- Backbone, propeller guard and feet of a 33 g indoor camera quadcopter. Datum: its middle at floor level; nose to -y, z up; mm.
- Four motors, 7 x 16, axes at (±23, ±23), rear faces at z = 3.8. Two 0.6 leads leave each rear face toward the middle.
- Propellers sweep 31 diameter, from z = 20.2 up.
- Flight board, z = 22.4 to 23.2: four grommets, bore 2.4, seated at z = 21.3, 18.03 out along x and y. Its edges facing the motors lie 14.1 out and need 0.7 play.
- Board connectors hang to z = 17.5 at (±10.6, ±2.9) and (0, -10.8); reached from below.
- Camera mount rests on the same four points at z = 24.3; 1.2 thread-forming screws enter up to 3.6.
- Cell 60 x 11.5 x 6, 8 g, centre z = 13.5, slid in by hand from the rear. Two 1.5 battery leads run forward to the board past the rear post, at x = ±3.6, z = 20.6.
- Clip-on canopies must fit too: pegs 1.2, z = 22, tips at x = ±24.2.
- Survives 1.5 m drops. Room: 95 x 95.
- 30,000 a year.

A drop of 0.033 x 9.81 x 1.5 = 0.49 J governs, so the frame is one polypropylene moulding that can bend. Four ducts with walls of about 0.6 mm ring the propellers. Their bore of 32.2 mm leaves at least 0.6 mm round the sweep, and the mouth flares to a 36 mm lip. Solid ties, 1.7 mm wide at the top and 0.7 mm at the bottom, join the lips.

Three struts carry each motor sleeve. Its 6.92 mm bore and two crush ribs, 6.8 mm across, grip the can. The inner window and a notch in the foot let the leads out, and a ledge backs up the motor.

Stepped posts take the grommets and have 0.95 mm pilot holes; two have canopy pegs beside them. Flats on the lips give the board its play.

The cell slides into a 10 mm hoop under two rails. The hoop's floor is a leaf spring with a 0.4 mm ridge, so no strap is needed.

Window edges lean at least 3 degrees where the mould halves meet. Only the hoop needs a slide.

The model, in FreeCAD:

```python
"""Frame."""

import FreeCAD as App
import Part
from FreeCAD import Vector
import math

DIAGONAL = 65
ARM = DIAGONAL / 2
HALF = ARM / math.sqrt(2)
WALL = 0.6
DRAFT, BORE_DRAFT = math.tan(math.radians(1)), math.tan(math.radians(0.7))
SHUT_OFF = 3  # degrees from the pull: the lean of every edge along which the halves of a mould shut on each other
SHUT_LEAN = math.tan(math.radians(SHUT_OFF))
DUCT_BOTTOM, DUCT_TOP = 16.5, 24.3
DUCT_R, LIP_R = 16.1, 18
LIP_EDGE, FLARE_Z = 0.6, 21.8
DECK = 19.2  # top of the struts, sleeves and ribs
STRUTS, STRUT_W = 3, 0.8
RIB_W = 0.7
BRIDGE_APEX, BRIDGE_R, BRIDGE_W, BRIDGE_BOTTOM = 29.2, 10.6, 1.7, 22
SLEEVE_R, SLEEVE_BORE = 4.3, 6.92  # the drafted bore is this tight twice: at the foot of the straps and of the collar
CRUSH_SPAN, CRUSH_W, CRUSH_DRAFT = 6.8, 0.6, math.tan(math.radians(0.55))  # two crush ribs in the collar, above the windows, are 0.2 mm tight on the can
FOOT_R, FOOT_HOLLOW_R, FOOT_FLOOR = 4.1, 2.35, 0.85  # the hollow leaves a ledge that backs up the motor's cap
WINDOW_W, WINDOW_TOP = 5.3, 11.8
WINDOW_SPLAY = 15  # the sides of a window open outward, so that the straps' edges stay nearly upright at the shut-off's lean
NOTCH_W, NOTCH_Z = 1.7, 1.4  # way out for the motor leads
FOOT_LEAN = math.tan(math.radians(5))  # of the foot's sides in the windows, where the mould's narrow blade for the notch shuts off
LEAD_IN = 0.2
BOARD_HOLES = 25.5  # the 25.5 mm square of whoop flight boards
POST = BOARD_HOLES / math.sqrt(2)
POST_R, PIN_R, PILOT_D, POST_SHOULDER = 1.8, 1.25, 0.95, 21.3
PEG_D, PEG_Z, PEG_TIP = 1.2, 22, 24.2
TAB_X, TAB_W, TAB_TOP = 21.6, 4, 22.9
HOOP_W, HOOP_H, HOOP_R = 11.6, 6, 0.4  # takes a 1S stick cell
HOOP_LENGTH, HOOP_WALL, HOOP_DRAFT = 10, 0.7, 0.1  # the opening is this much wider at the rear, where the cell goes in
PIP_H, PIP_W, PIP_CREST = 0.4, 2, 4  # the floor is a leaf spring, drawn relaxed; the cell bends it by the pip's height: about 10 N, which hold it with 4.5 N
RAIL_X, SHOULDER_T = 4.4, 1  # two rails roof the cell from the front cross wall to the rear one and keep it off the USB socket
BOARD_PLAY = 0.8  # between the frame and the edges of the soft-mounted board
HOOP_FLOOR = DUCT_BOTTOM - HOOP_H
MOTOR_Z = 3.8
PCB = 0.8
GROMMET_FLANGE = 1.1
BOARD_Z = POST_SHOULDER + GROMMET_FLANGE
PIN_TOP = BOARD_Z + PCB + GROMMET_FLANGE
BOARD_W = 28.2
BOARD_TURN = 45
ORIGIN, UP = Vector(0, 0, 0), Vector(0, 0, 1)


def polygon(points):
    return Part.Face(Part.makePolygon([*points, points[0]]))


def turned(*points):
    """A solid of revolution about z from the corners (r, z) of its half section."""
    return polygon([Vector(r, 0, z) for r, z in points]).revolve(ORIGIN, UP, 360)


def turned_profile(points, curve):
    """A solid of revolution about z from an open polyline (r, z) and the curve that closes it."""
    side = Part.makePolygon([Vector(r, 0, z) for r, z in points])
    return Part.Face(Part.Wire([*side.Edges, curve.toShape()])).revolve(ORIGIN, UP, 360)


def tapered(low, high):
    """A solid with plane sides from one polygon up to another."""
    sides = [(low[i - 1], low[i], high[i], high[i - 1]) for i in range(len(low))]
    return Part.makeSolid(Part.makeShell([polygon(corners) for corners in (low, high, *sides)]))


def tapered_box(length, width, low, high, lean):
    """A block centred on z; its sides lean inward."""
    def corners(z, inset):
        x, y = length / 2 - inset, width / 2 - inset
        return [Vector(-x, -y, z), Vector(x, -y, z), Vector(x, y, z), Vector(-x, y, z)]

    return tapered(corners(low, 0), corners(high, lean * (high - low)))


def rib(start, end, width, low=DUCT_BOTTOM, high=DECK):
    """An upright wall between two points of the plan; it has its width at the bottom and widens upward."""
    a, b = Vector(*start, 0), Vector(*end, 0)
    across = UP.cross(b - a).normalize()
    top = width / 2 + DRAFT * (high - low)
    section = [(-width / 2, low), (width / 2, low), (top, high), (-top, high)]
    return polygon([a + across * x + UP * z for x, z in section]).extrude(b - a)


def polar(shape, count, start_angle=0, radius=0):
    """Copies of a shape all around z."""
    moved = shape.translated(Vector(radius, 0, 0))
    return [moved.rotated(ORIGIN, UP, start_angle + 360 * i / count) for i in range(count)]


def at_motors(shape):
    return polar(shape, 4, start_angle=45, radius=ARM)


def duct_air():
    """The passage through a duct, narrowest at the deck, with its bell mouth."""
    r = DUCT_R
    throat = [(0, DUCT_TOP), (0, DUCT_BOTTOM), (r + DRAFT * (DECK - DUCT_BOTTOM), DUCT_BOTTOM), (r, DECK), (r + DRAFT * (FLARE_Z - DECK), FLARE_Z)]
    start, end = Vector(throat[-1][0], 0, FLARE_Z), Vector(LIP_R - WALL, 0, DUCT_TOP)
    # the mouth is an arc tangent to the throat
    tangent = Vector(DRAFT, 0, 1).normalize()
    chord = (end - start).Length
    direction = (end - start).normalize()
    middle = start + (tangent + direction) * (chord / (2 * (1 + tangent.dot(direction))))
    mouth = Part.Arc(start, middle, end)
    side = Part.makePolygon([Vector(x, 0, z) for x, z in throat])
    lid = Part.makeLine(end, Vector(0, 0, DUCT_TOP))
    return Part.Face(Part.Wire([*side.Edges, mouth.toShape(), lid])).revolve(ORIGIN, UP, 360)


def duct_body():
    r = DUCT_R + WALL
    side = [(LIP_R, DUCT_TOP - LIP_EDGE), (LIP_R, DUCT_TOP), (0, DUCT_TOP), (0, DUCT_BOTTOM), (r, DUCT_BOTTOM), (r + DRAFT * (FLARE_Z - DUCT_BOTTOM), FLARE_Z)]
    flare = Part.BSplineCurve()
    flare.interpolate(Points=[Vector(side[-1][0], 0, side[-1][1]), Vector(side[0][0], 0, side[0][1])],
                      InitialTangent=Vector(DRAFT, 0, 1), FinalTangent=Vector(1, 0, 0.9))
    return turned_profile(side, flare)


def board_room():
    width = BOARD_W + 2 * BOARD_PLAY - 2 * SHUT_LEAN * (BOARD_Z + PCB - DECK)
    return tapered_box(width, width, DECK, DUCT_TOP + 1, -SHUT_LEAN).rotated(ORIGIN, UP, BOARD_TURN)


def board_bay():
    """The open room between the four lips, from the deck up; a flat on each lip leaves the flight board its play."""
    height = DUCT_TOP - DECK + 1
    width = 2 * PEG_TIP + 1
    bay = Part.makeBox(width, width, height, Vector(-width / 2, -width / 2, DECK))
    bay = bay.cut(at_motors(Part.makeCone(LIP_R + 0.05 + SHUT_LEAN * height, LIP_R + 0.05, height, Vector(0, 0, DECK))))
    return bay.fuse(board_room())


def sleeve_room():
    """The motor's seat with its lead-in and crush ribs, the hollow of the foot and the notch for the leads; +x points outward."""
    r = SLEEVE_BORE / 2
    seat = [(0, FOOT_FLOOR), (0, DECK), (r + LEAD_IN + 0.05, DECK), (r + BORE_DRAFT * (DECK - WINDOW_TOP), DECK - 2 * LEAD_IN), (r, WINDOW_TOP),
            (r - 0.06, MOTOR_Z), (FOOT_HOLLOW_R, MOTOR_Z)]
    ledge, floor = Vector(FOOT_HOLLOW_R, 0, MOTOR_Z), Vector(0, 0, FOOT_FLOOR)
    reach = 1.2 * (floor - ledge).Length / 3
    hollow = Part.BezierCurve()
    hollow.setPoles([ledge, ledge + Vector(-0.05, 0, -1) * reach, floor + Vector(1, 0, 0) * reach, floor])
    room = turned_profile(seat, hollow)

    straps = Part.makeCone(r, r + BORE_DRAFT * (DECK - MOTOR_Z), DECK - MOTOR_Z, Vector(0, 0, MOTOR_Z))
    straps = straps.cut(Part.makeBox(2 * SLEEVE_R, WINDOW_W - 1, DECK, Vector(-SLEEVE_R, -(WINDOW_W - 1) / 2, 0)))
    notch = rib((0, 0), (-r, 0), NOTCH_W, low=NOTCH_Z, high=MOTOR_Z).common(Part.makeCylinder(r - 0.08, DECK))
    room = room.fuse([straps, notch])

    crest, top = CRUSH_SPAN / 2, DECK - 1.3
    section = [(crest - 0.01, MOTOR_Z), (SLEEVE_R, MOTOR_Z), (SLEEVE_R, DECK - 0.5), (crest + LEAD_IN, DECK - 0.5), (crest + CRUSH_DRAFT * (top - WINDOW_TOP), top), (crest, WINDOW_TOP)]
    crush = polygon([Vector(x, -CRUSH_W / 2, z) for x, z in section]).extrude(Vector(0, CRUSH_W, 0))
    return room.cut([crush, crush.mirror(ORIGIN, Vector(1, 0, 0))])


def sleeve_windows():
    """A window toward the centre and one away from it leave two straps. Their backs lean in from the collar's bore and become the sides of the foot."""
    splay, reach, back = math.tan(math.radians(WINDOW_SPLAY)), SLEEVE_R + 1, CRUSH_SPAN / 2 - 0.02
    waist = WINDOW_W / 2 - splay * math.sqrt(sleeve_radius(WINDOW_TOP) ** 2 - (WINDOW_W / 2) ** 2)
    half = waist + SHUT_LEAN * WINDOW_TOP * math.hypot(1, splay)
    ledge = back - SHUT_LEAN * (WINDOW_TOP - MOTOR_Z)

    def outline(half, reach, z):
        wide = half + splay * reach
        return [Vector(0, -half, z), Vector(reach, -wide, z), Vector(reach, wide, z), Vector(0, half, z), Vector(-reach, wide, z), Vector(-reach, -wide, z)]

    windows = tapered(outline(half, reach, 0), outline(waist, reach - SHUT_LEAN * WINDOW_TOP, WINDOW_TOP))
    core = turned((0, 0), (ledge - FOOT_LEAN * MOTOR_Z, 0), (ledge, MOTOR_Z), (back, WINDOW_TOP), (0, WINDOW_TOP))
    return windows.cut(core.rotated(ORIGIN, UP, 90))


def motor_sleeve():
    """The collar and the round foot, before the seat and the windows are cut."""
    side = [(0, 0), (0, DECK), (SLEEVE_R, DECK), (FOOT_R, FOOT_R)]
    diagonal = FOOT_R / math.sqrt(2)
    foot = Part.Arc(Vector(FOOT_R, 0, FOOT_R), Vector(diagonal, 0, FOOT_R - diagonal), ORIGIN)
    return turned_profile(side, foot)


def bridge():
    """The solid tie between two neighbouring lips, on +x; it narrows downward."""
    centre = BRIDGE_APEX + BRIDGE_R
    span = math.degrees(math.atan2(HALF, centre - HALF))
    inner, edge = BRIDGE_R + BRIDGE_W, DUCT_TOP - LIP_EDGE
    section = [(inner - RIB_W - 0.05, BRIDGE_BOTTOM), (inner - 0.05, BRIDGE_BOTTOM), (inner, edge), (inner, DUCT_TOP), (BRIDGE_R, DUCT_TOP), (BRIDGE_R, edge)]
    tie = polygon([Vector(r, 0, z) for r, z in section]).revolve(ORIGIN, UP, 2 * span)
    return tie.rotated(ORIGIN, UP, 180 - span).translated(Vector(centre, 0, 0))


def post():
    return turned((0, DUCT_BOTTOM), (PIN_R - 0.3, DUCT_BOTTOM), (POST_R + 0.05, DECK), (POST_R, POST_SHOULDER), (PIN_R, POST_SHOULDER),
                  (PIN_R - 0.03, PIN_TOP - LEAD_IN), (PIN_R - 0.1, PIN_TOP), (0, PIN_TOP))


def pilot_hole(low, high):
    return turned((0, low), (PILOT_D / 2 - 0.025, low), (PILOT_D / 2 + 0.025, high - LEAD_IN), (PILOT_D / 2 + 0.15, high), (0, high))


def side_peg():
    """A bracket beyond the side post with the peg for a clip-on canopy, on +x."""
    root = TAB_X + RIB_W / 2
    bracket = Part.makeBox(root - POST, 2 * PIN_R, RIB_W, Vector(POST, -PIN_R, DECK))
    tab = tapered_box(RIB_W + 0.1, TAB_W, DECK, TAB_TOP, DRAFT).translated(Vector(TAB_X + (RIB_W + 0.1) / 2, 0, 0))
    peg = Part.makeCylinder(PEG_D / 2, PEG_TIP - root, Vector(root, 0, PEG_Z), Vector(1, 0, 0))
    peg = peg.makeChamfer(LEAD_IN, [max(peg.Edges, key=lambda e: e.CenterOfMass.x)])
    return bracket.fuse([tab, peg])


def hoop_section(grow, top, y):
    """The battery's opening, grown at the sides and the floor."""
    half, floor, r = HOOP_W / 2 + grow, HOOP_FLOOR - grow, HOOP_R + grow
    lean = BORE_DRAFT * (top - floor)
    slope = math.atan(BORE_DRAFT)
    x = half - r * math.tan(math.pi / 4 - slope / 2)
    corner = [(x + r * math.cos(a), floor + r - r * math.sin(a)) for a in (slope, slope / 2 + math.pi / 4, math.pi / 2)]
    right = [Vector(px, y, pz) for px, pz in corner]
    left = [Vector(-px, y, pz) for px, pz in corner]
    top_right, top_left = Vector(half + lean, y, top), Vector(-half - lean, y, top)
    curves = [
        Part.LineSegment(left[2], right[2]),
        Part.Arc(right[2], right[1], right[0]),
        Part.LineSegment(right[0], top_right),
        Part.LineSegment(top_right, top_left),
        Part.LineSegment(top_left, left[0]),
        Part.Arc(left[0], left[1], left[2]),
    ]
    return Part.Wire([curve.toShape() for curve in curves])


def hoop_room():
    """The way for the cell through the hoop, under the rails."""
    sections = [hoop_section(grow, DUCT_BOTTOM, y) for y, grow in ((-HOOP_LENGTH / 2, 0), (HOOP_LENGTH / 2, HOOP_DRAFT))]
    return Part.makeLoft(sections, True, True)


def between_rails():
    """The opening between the rails over the hoop."""
    return rib((0, -HOOP_LENGTH / 2), (0, HOOP_LENGTH / 2), 2 * RAIL_X - RIB_W)


def hoop_pip():
    """A low ridge along the hoop's floor, ramped toward both ends."""
    end, low = HOOP_LENGTH / 2 - 0.1, HOOP_FLOOR - 2 * HOOP_DRAFT
    crest, high = PIP_CREST / 2, HOOP_FLOOR + PIP_H
    section = [(end, low), (crest, high), (-crest, high), (-end, low)]
    return polygon([Vector(-PIP_W / 2, y, z) for y, z in section]).extrude(Vector(PIP_W, 0, 0))


def battery_hoop():
    section = hoop_section(HOOP_WALL + HOOP_DRAFT, DUCT_BOTTOM + SHOULDER_T, -HOOP_LENGTH / 2)
    hoop = Part.Face(section).extrude(Vector(0, HOOP_LENGTH, 0))
    return hoop.cut(hoop_room()).fuse(hoop_pip())


def make_frame():
    # cross walls under the posts, and ribs that carry the inner struts on to the battery rails
    walls = polar(rib((POST, -HALF / 2), (POST, HALF / 2), RIB_W, high=DUCT_TOP - LIP_EDGE), 4)
    walls += polar(rib((RAIL_X + 0.1, RAIL_X + 0.1), (HALF, HALF), RIB_W, high=DUCT_TOP - LIP_EDGE), 4)
    frame = walls[0].fuse(walls[1:])
    frame = frame.cut(board_bay())
    frame = frame.fuse(polar(rib((RAIL_X, -POST), (RAIL_X, POST), RIB_W), 2))
    frame = frame.fuse(battery_hoop())
    frame = frame.cut(between_rails())
    # ducts and the bridges between them
    frame = frame.fuse(at_motors(duct_body()))
    frame = frame.fuse(polar(bridge(), 4))
    frame = frame.cut(at_motors(duct_air()))
    frame = frame.cut(board_room())
    # struts and motor sleeves
    struts = polar(rib((SLEEVE_BORE / 2, 0), (DUCT_R + WALL / 2, 0), STRUT_W), STRUTS, start_angle=180)
    frame = frame.fuse(at_motors(motor_sleeve().fuse(struts)))
    frame = frame.cut(at_motors(sleeve_room()))
    frame = frame.cut(at_motors(sleeve_windows()))
    # the front and side walls rise to the board; the rear one stays low for the battery lead
    rise = tapered_box(RIB_W + 0.05, HALF / 2, DECK, POST_SHOULDER - 0.3, DRAFT)
    frame = frame.fuse(polar(rise, 4, start_angle=180, radius=POST)[:3])
    # posts for the flight board
    frame = frame.fuse(polar(side_peg(), 2))
    frame = frame.fuse(polar(post(), 4, radius=POST))
    frame = frame.cut(polar(pilot_hole(DECK, PIN_TOP), 4, radius=POST))
    return frame.removeSplitter()


def sleeve_radius(z):
    return FOOT_R + (SLEEVE_R - FOOT_R) * (z - FOOT_R) / (DECK - FOOT_R)


result = make_frame()
Part.show(result)
```
